A toy robot's left gearbox needs its outer half. It closes over motor and gears, steadies the free ends of the gear pins and carries the axle next to the wheel.

Datum (mm): floor under the pod, x outward, y rearward, z up; places are (y,z).

- Case: seam at x −6; outline (−30.2,4.4), (7.2,4.4), (7.2,31.6), (−20,31.6), (−30.2,22.5). Two 2 mm screws enter from outside at (−32.4,13) and (14,8.8).
- Motor: 20.1 across, 15.1 over its flats, 25 long; axis x −6, z 22.4, front y 7.25; end bosses 6.1; at the rear end two terminal tabs, 2 wide along x and 3 long, 6.6 above and below the axis.
- Pins of 1.5 at (−3.75,22.44), (−12.58,24.18), (−19.52,18.44), ending at x −4.2, −6.9, −10. Their gears' outer faces: x −7.2, −9.9, −13.4. Round the second pin the case's rim swells out to 17.6 across.
- Axle of 2 at (−10,14), gear face x −13.4; inner bearing x −20.7. The wheel starts at x −1.5, its middle at 2.5.
- Wheel load: 35 N when a child leans on the robot.
- Greased; 200,000 a year.

The wheel overhangs the gearbox, so the lid's bearing takes more than the wheel's load: 35 x 23.2 / 17.3 = 47 N. The bore is 2.15 mm and stays parallel over the last 3 mm at the outer face, as close to the wheel as it can be. That gives 47 / (2 x 3) = 8 MPa, which greased acetal stands without a bushing. Further in, the bore opens slightly so that its core pin draws out.

The outer face lies at x −1.9, 0.4 mm from the wheel. Inside, a boss reaches down to each gear and stops 0.2 mm from its face, so the gears can't wander out of mesh. The pins' ends sit in blind holes of 1.55 mm, loose enough for the lid to drop on by hand.

Walls are 1.3 mm. A round swelling covers the case's rim at the second pin, and a tub follows the motor's flats and stops it from turning. The screw ears are 2 mm thick. It is injection moulded, with everything drawn along x.

CAD program (FreeCAD, mm):

```python
"""Gear lid left."""

import math

import FreeCAD as App
import Part
from FreeCAD import Vector

X, Y, Z = Vector(1, 0, 0), Vector(0, 1, 0), Vector(0, 0, 1)
SIDES = (1, -1)  # above and below the motor's axis
DRAFT = 0.7
PLAY, LEAD_IN = 0.1, 0.3  # play on each side
RUNNING = 0.15  # by which a bore is wider than the steel pin that it turns on
CLEAR = 2.3
WELL = 4.4
WELL_FLOOR = 2.0
TYRE_D = 28
AXLE_Y = -10
AXLE_D = 2
MODULE = 0.5
END_FLOAT = 0.3
SMALL_TEETH = 10
LARGE_TEETH = 26
LAST_TEETH = 12
OUTPUT_TEETH = 30
GEAR_PIN = (1.5, 12)
GEAR_HUB = 3.4
PIN_CIRCLE = MODULE * (LAST_TEETH + OUTPUT_TEETH) / 2  # all three gear pins stand on it, round the axle
PIN_STEP = 2 * math.degrees(math.asin(MODULE * (SMALL_TEETH + LARGE_TEETH) / 4 / PIN_CIRCLE))
AXLE = (AXLE_Y, TYRE_D / 2)
THIRD, SECOND, CROWN = ((AXLE_Y - PIN_CIRCLE * math.cos(a), AXLE[1] + PIN_CIRCLE * math.sin(a)) for a in (math.radians(25 + k * PIN_STEP) for k in range(3)))
CASE_SEAM, CASE_WALL, CASE_LID = -6, 1.3, -1.9
GEAR_X = {CROWN: -13.2, SECOND: -15.9, THIRD: -19.4, AXLE: -19.4}  # each gear's inner face
GEAR_L = 6
CASE = ((-30.2, 4.4, 2), (7.2, 4.4, 2), (7.2, 31.6, 2), (-20, 31.6, 4), (-30.2, 22.5, 4))
CASE_SCREWS = ((-32.4, 13), (14, 8.8))
MOTOR_D = 20.1
MOTOR_FLATS = 15.1
MOTOR_L = 25
MOTOR_BOSS = (6.1, 1.6)
MOTOR_Y = CROWN[0] + 11
MOTOR_TAB = 6.6


def lean(length, degrees=DRAFT):
    return length * math.tan(math.radians(degrees))


def around(middle, size):
    return middle - size / 2, middle + size / 2


def block(x, y, z):
    (x0, x1), (y0, y1), (z0, z1) = sorted(x), sorted(y), sorted(z)
    return Part.makeBox(x1 - x0, y1 - y0, z1 - z0, Vector(x0, y0, z0))


def peg(at, way, d, length, draft=DRAFT):
    """A boss or a hole, d across at its start; it widens along the way by the draft."""
    if draft:
        return Part.makeCone(d / 2, d / 2 + lean(length, draft), length, Vector(*at), way)
    return Part.makeCylinder(d / 2, length, Vector(*at), way)


def turned(corners, at):
    """A round piece along x, from (radius, height) corners."""
    start = Vector(*at)
    points = [start + Vector(height, r, 0) for r, height in corners]
    return Part.Face(Part.makePolygon(points + points[:1])).revolve(start, X, 360)


def bore(at, d, length, lead=LEAD_IN):
    """A hole with a lead-in at its mouth."""
    return turned([(0, 0), (d / 2 + lead, 0), (d / 2, lead), (d / 2, length), (0, length)], at)


def rounded(corners, level, grow=0.0):
    """An outline of (y, z, radius) corners, anticlockwise, grown outward; a radius of 0 stays sharp."""
    points, arcs = [Vector(c[0], c[1], 0) for c in corners], []
    for k, p in enumerate(points):
        a, b = (p - points[k - 1]).normalize(), (points[(k + 1) % len(points)] - p).normalize()
        out = (a + b).cross(Z) * (1 / (1 + a.dot(b)))
        turn, radius = math.atan2(a.cross(b).z, a.dot(b)), corners[k][2]
        radius = max(radius + math.copysign(1, turn) * grow, min(radius, 1) / 2) if radius else 0
        p, leg = p + out * grow, radius * math.tan(abs(turn) / 2)
        ends = (p - a * leg, p + (b - a).normalize() * (radius * (1 / math.cos(turn / 2) - 1)), p + b * leg) if radius else (p,)
        arcs.append([Vector(level, q.x, q.y) for q in ends])
    edges = []
    for arc, following in zip(arcs, arcs[1:] + arcs[:1]):
        if len(arc) == 3:
            edges.append(Part.Arc(*arc).toShape())
        edges.append(Part.LineSegment(arc[-1], following[0]).toShape())
    return Part.Wire(edges)


def prism(corners, start, end, grow=0.0, draft=DRAFT):
    """That outline from start to end along x; it widens on the way by the draft."""
    return Part.makeLoft([rounded(corners, start, grow), rounded(corners, end, grow + lean(abs(end - start), draft))], True, True)


def oblong(u, v, radius=0):
    (u0, u1), (v0, v1) = sorted(u), sorted(v)
    return (u0, v0, radius), (u1, v0, radius), (u1, v1, radius), (u0, v1, radius)


def well_bore(at, length=60):
    clear, well = CLEAR / 2, WELL / 2
    return turned([(0, -1), (clear, -1), (clear, WELL_FLOOR), (well, WELL_FLOOR), (well + lean(length), length), (0, length)], at)


GEAR_SPOTS = (CROWN, SECOND, THIRD)


def motor_tub(grow=0.0):
    """The motor's bed on the lid's side of the case's seam."""
    y, z, r = (MOTOR_Y - 0.03, MOTOR_Y + MOTOR_L + PLAY), CROWN[1], MOTOR_D / 2 + PLAY
    rows = ((0, r + 0.04, 0.08), (3, r, 0.05), (MOTOR_FLATS / 2 + PLAY + grow, 7.3 - 0.5 * grow, 0))
    return Part.makeLoft([rounded(oblong((y[0] - more, y[1] + more), around(z, 2 * half)), CASE_SEAM + x, grow) for x, half, more in rows], True, True)


def case_body(inset=0.0):
    """The gear case on the lid's side of its seam: its outside or, drawn in by the wall, its room."""
    deep = CASE_LID - CASE_SEAM
    tub = prism(CASE, CASE_SEAM, CASE_LID - inset, -inset, -DRAFT)
    drum = peg((CASE_SEAM, *SECOND), X, 17.6 - 2 * inset, deep - inset, -DRAFT)
    return [tub, motor_tub(CASE_WALL - inset), drum]


def motor_notches():
    """For the motor's two bosses and its two tabs."""
    tabs = [block(around(CASE_SEAM, 3), (MOTOR_Y + 9, MOTOR_Y + MOTOR_L + 3), around(CROWN[1] + s * MOTOR_TAB, 2.4)) for s in SIDES]
    return [peg((CASE_SEAM, MOTOR_Y - 3, CROWN[1]), Y, MOTOR_BOSS[0] + PLAY, MOTOR_L + 6, 0), *tabs]


def case_half():
    tub, *others = case_body()
    part = tub.fuse(others).removeSplitter()
    part = part.fuse([peg((CASE_SEAM, y, z), X, 5.8, WELL_FLOOR, -DRAFT) for y, z in CASE_SCREWS]).removeSplitter()
    part = part.cut(case_body(CASE_WALL)).removeSplitter()
    return part.cut(motor_notches()).removeSplitter()


def pin_start(at):
    return GEAR_X[at] - (2.6 if at == THIRD else 3)


def make_gear_lid_left():
    ends = {at: x + GEAR_L + END_FLOAT - PLAY for at, x in GEAR_X.items()}
    part = case_half()
    part = part.fuse([peg((x, *at), X, GEAR_HUB + (at == AXLE), CASE_LID - x - 0.5, 0.55) for at, x in ends.items()]).removeSplitter()
    part = part.cut([bore((ends[at], *at), GEAR_PIN[0] + 0.05, pin_start(at) + GEAR_PIN[1] + 0.2 - ends[at]) for at in GEAR_SPOTS])
    part = part.cut([peg((CASE_LID - 3, *AXLE), X, AXLE_D + RUNNING, 4, 0), peg((CASE_LID - 3, *AXLE), -X, AXLE_D + RUNNING, 10)])
    part = part.cut([well_bore((CASE_SEAM, y, z), 8) for y, z in CASE_SCREWS])
    return part.removeSplitter()


result = make_gear_lid_left()
Part.show(result)
```
